A needle lift's stepper motor hangs from this part, shaft upward, at the foot of a hollow tower. The motor has a 22 mm pilot, 2 mm high, and four M3 threads, 5 mm deep, on a 31 mm square. It weighs 0.28 kg and gives up to 0.4 N m; a separate bearing takes the screw's thrust.

From the motor's axis, the tower's 5 mm web lies 25 mm behind and has two 4.5 mm holes, 8 mm to either side. A front cover's inner face lies 23 mm ahead, with a 4.5 mm hole on the centreline; it needs support here. All three holes are level. The tower leaves 22.4 mm free to each side. A 19 mm coupling turns 10 mm above the motor's face. We build 500 lifts a year.

The plate bridges the space between web and cover, so its depth is 48 mm. At 42 mm wide it clears the tower by 1.4 mm on each side and still carries the 31 mm bolt square.

Its thickness comes from the edges. M4 threads run into them, two at the back and one in front, and 8 mm leaves 2 mm of metal above and below each thread. The plate's top also stays 2 mm under the coupling. M3 x 12 screws through it reach 4 mm into the motor's threads.

The motor's torque puts about 0.4 / 0.016 = 25 N on each web screw, which is little. A 22.1 mm bore centres the motor by its pilot, with a chamfer to lead it in.

Aluminium 6061-T6 is milled from a sawn block in two set-ups, and the edge threads follow in a jig. A bent sheet would have no edge thick enough for them.

The part in CadQuery (millimetres):

```python
"""Motor plate."""

import cadquery as cq

MOTOR_BOLTS = 31
MOTOR_PILOT = 22
WEB = 25
TRACK_FRONT = -25
TRACK_T = 2
BEARING_BLOCK_X = 21
MOTOR_PLATE_T = 8
BLOCK_SCREW_X = 8
FRONT = (0, -1, 0)
BACK = (0, 1, 0)
SIDES = (-1, 1)
PITCH = {4: 0.7}
CLEAR = {3: 3.4}

BLOCK_FRONT = TRACK_FRONT + TRACK_T


def tapped(at, along, m, depth):
    """The tool for a blind thread: its major diameter, the tap drill beyond it and the drill's point."""
    r = (m - PITCH[m]) / 2
    deep = depth + 2 * PITCH[m]
    tip = cq.Vector(*at) + cq.Vector(*along) * deep
    return (
        cq.Workplane(cq.Plane(origin=at, xDir=(1, 0, 0), normal=along))
        .circle(m / 2)
        .extrude(depth)
        .union(cq.Workplane(obj=cq.Solid.makeCylinder(r, deep, cq.Vector(*at), cq.Vector(*along))))
        .union(cq.Workplane(obj=cq.Solid.makeCone(r, 0, 0.6 * r, tip, cq.Vector(*along))))
    )


plate = (
    cq.Workplane("XY")
    .center(0, (BLOCK_FRONT + WEB) / 2)
    .box(2 * BEARING_BLOCK_X, WEB - BLOCK_FRONT, MOTOR_PLATE_T, centered=(True, True, False))
    .edges("|Z")
    .fillet(2)
)

# The motor's pilot, with a lead-in on the underside
plate = (
    plate.faces(">Z")
    .workplane(origin=(0, 0, 0))
    .hole(MOTOR_PILOT + 0.1)
    .faces("<Z")
    .edges(cq.selectors.RadiusNthSelector(-1))
    .chamfer(0.3)
)

plate = (
    plate.faces(">Z")
    .workplane(origin=(0, 0, 0))
    .rarray(MOTOR_BOLTS, MOTOR_BOLTS, 2, 2)
    .hole(CLEAR[3])
)

# Two threads toward the tower's web and one toward the track cover
for s in SIDES:
    plate = plate.cut(tapped((s * BLOCK_SCREW_X, WEB, MOTOR_PLATE_T / 2), FRONT, 4, 8.5))
plate = plate.cut(tapped((0, BLOCK_FRONT, MOTOR_PLATE_T / 2), BACK, 4, 7.5))

result = plate
```
